Lines the recess at one end of a window robot and carries its power socket. Datum: z = 0 on two chassis posts; distances outward from the axis of the wheel at that end.

- Posts for 2.9 mm tapping screws: 57 mm out, 12.8 mm either side of the middle.
- Housing recess: upright slot, 16 mm wide, inner end round and centred 64 mm out, open outward and upward from z = 3. Housing ceiling at z = 34.
- Housing wall inside: radius about 67 at z = 9, leaning in above.
- Socket: M8 x 0.75 thread 7 mm long with flats 7.2 apart, flange 10 mm across, nut 10 mm across flats and 2 thick. It reaches 15 mm behind its flange with its terminals.
- Plug with a 12 mm locking ring, turned by finger and thumb.
- A tug of 50 N outward at the lead. Rain and spray may enter the recess.
- 50,000 a year.

Fingers have to turn a 12 mm ring in a 16 mm slot. With the socket upright there would be no room for them, so its floor leans 30° outward and the ring stands out of the recess.

The bay is one ABS moulding. Its wall round the slot thins with the draft, from about 2 mm at the floor to 1.5 mm at the top. The sloping floor is 3 mm thick; with the 2 mm nut it uses 5 of the 7 mm of thread. The hole has flats 7.4 mm apart, which keep the socket from turning with the ring. Under the floor it is open for the nut and a thin box spanner, 13 mm outside at most: the front wall stands only 6.3 mm from the socket's axis there, and such a spanner grips 1.6 of the nut's 2 mm.

Two ears, 3 mm thick, sit on the posts. The outer edges follow the inside of the housing with a gap of 0.25 mm, so in a hard tug the bay leans on the housing and spares the two screws.

The model, in build123d:

```python
"""Socket bay. Lines the notch and carries the power socket; its rim follows the inside of the shell. Flats in the hole keep the socket from turning.
Drawn in its place in the robot: the tops of the two posts lie at z = 43, the wheel's axis at x = 0, y = -74, and outward is -Y."""

import math
from build123d import *

PAD_Y = 74  # each pad's axis from the middle
HEIGHT = 80
WALL = 2
RIB_DRAFT = 0.6
RIB = 1.4
WAIST_CENTRE = 682  # centre of the hollow arcs that join the round ends
SEAM_Z = 35  # shell on chassis
PANEL_T = 0.8
CEILING = HEIGHT - PANEL_T - WALL
SKIRT_INSIDE = [(SEAM_Z - 1, 68.9), (38, 68.8), (40, 68.2), (52, 67)]
DOME_INSIDE = [(52, 67, PAD_Y), (57, 66.3, PAD_Y), (62, 64.9, PAD_Y), (68, 62.9, 72.4), (73, 61.3, 70.2), (CEILING, 60, 68)]
NOTCH_Y, NOTCH_Z, NOTCH_W = -138, 46, 16
BAY_FLOOR, BAY_EARS = 3, [(-12.8, -131), (12.8, -131)]  # the black bay behind it, and its screws
JACK_Y, JACK_Z, JACK_TILT, JACK_FLATS = -135.2, 56.5, 30, 7.2  # the socket leans outward, so that the plug's 12 mm ring stands out of the notch for the fingers
CLEAR = 3.2
LUG_D = 7.4


def waisted(z, r, centre=PAD_Y):
    """The plan of the body at height z: two round ends of radius r, joined by hollow arcs."""
    span = math.hypot(WAIST_CENTRE, centre)
    x, y, waist = r * WAIST_CENTRE / span, centre - r * centre / span, WAIST_CENTRE - span + r
    ring = [(x, y), (0, centre + r), (-x, y), (-waist, 0), (-x, -y), (0, -centre - r), (x, -y), (waist, 0), (x, y)]
    return Wire([Edge.make_three_point_arc(*[(*p, z) for p in ring[k:k + 3]]) for k in (0, 2, 4, 6)])


def lofted(rows, ruled=True):
    return Solid.make_loft([waisted(*row) for row in rows], ruled)


def rod(start, way, d, length):
    return Solid.make_cylinder(d / 2, length, Plane(start, z_dir=way))


def pin(at, d, z0, z1):
    return rod((at[0], at[1], min(z0, z1)), (0, 0, 1), d, abs(z1 - z0))


def rib(a, b, tip, root, t=RIB, draft=RIB_DRAFT):
    """A drafted rib from a to b, t thick at its tip."""
    grow = 2 * abs(root - tip) * math.tan(math.radians(draft))
    run, middle = Vector(b[0] - a[0], b[1] - a[1]), ((a[0] + b[0]) / 2, (a[1] + b[1]) / 2)
    return Solid.make_loft([Wire.make_rect(run.length + more, t + more, Plane((*middle, z), x_dir=run, z_dir=(0, 0, 1))) for z, more in ((tip, 0), (root, grow))], True)


def notch_plan(grow=0):
    with BuildSketch(mode=Mode.PRIVATE) as plan:
        with Locations((0, NOTCH_Y - NOTCH_W / 2)):
            SlotCenterToCenter(NOTCH_W, NOTCH_W + 2 * grow, rotation=90)
    return plan.sketch


def notch():
    """The upright slot for the angled power plug."""
    with BuildPart(mode=Mode.PRIVATE) as slot:
        with BuildSketch(Plane.XY.offset(HEIGHT + 1)):
            add(notch_plan())
        extrude(amount=NOTCH_Z - HEIGHT - 1, taper=RIB_DRAFT)
    return slot.part


def jack_plane():
    """The bay's sloping floor, about the socket's axis."""
    return Plane(Pos(0, JACK_Y, JACK_Z) * Rot(JACK_TILT, 0, 0))


def nut_room():
    """Under the bay's floor, for the socket's nut and a box spanner."""
    return rib((0, JACK_Y - 3.8), (0, JACK_Y + NOTCH_W), JACK_Z + 6, NOTCH_Z - BAY_FLOOR - 1, NOTCH_W - 1.6).split(jack_plane().offset(-BAY_FLOOR), Keep.BOTTOM)


foot = NOTCH_Z - BAY_FLOOR
with BuildPart() as bay:
    with BuildSketch(Plane.XY.offset(foot)):
        add(notch_plan(1.8))
    extrude(amount=CEILING - 1 - foot, taper=RIB_DRAFT)
    add((lofted(SKIRT_INSIDE) + lofted(DOME_INSIDE, ruled=False)).translate((0, 0.25, 0)), mode=Mode.INTERSECT)
    with BuildSketch(Plane.XY.offset(foot)):
        with Locations((0, BAY_EARS[0][1])):
            SlotCenterToCenter(math.dist(*BAY_EARS), LUG_D)
    extrude(amount=BAY_FLOOR)
    add([notch().split(jack_plane()), nut_room(), *(pin(p, CLEAR, foot, NOTCH_Z) for p in BAY_EARS)], mode=Mode.SUBTRACT)
    with BuildSketch(jack_plane()):
        Circle(4.1)
        Rectangle(JACK_FLATS + 0.2, NOTCH_W, mode=Mode.INTERSECT)
    extrude(amount=-BAY_FLOOR, mode=Mode.SUBTRACT)

result = bay.part
```
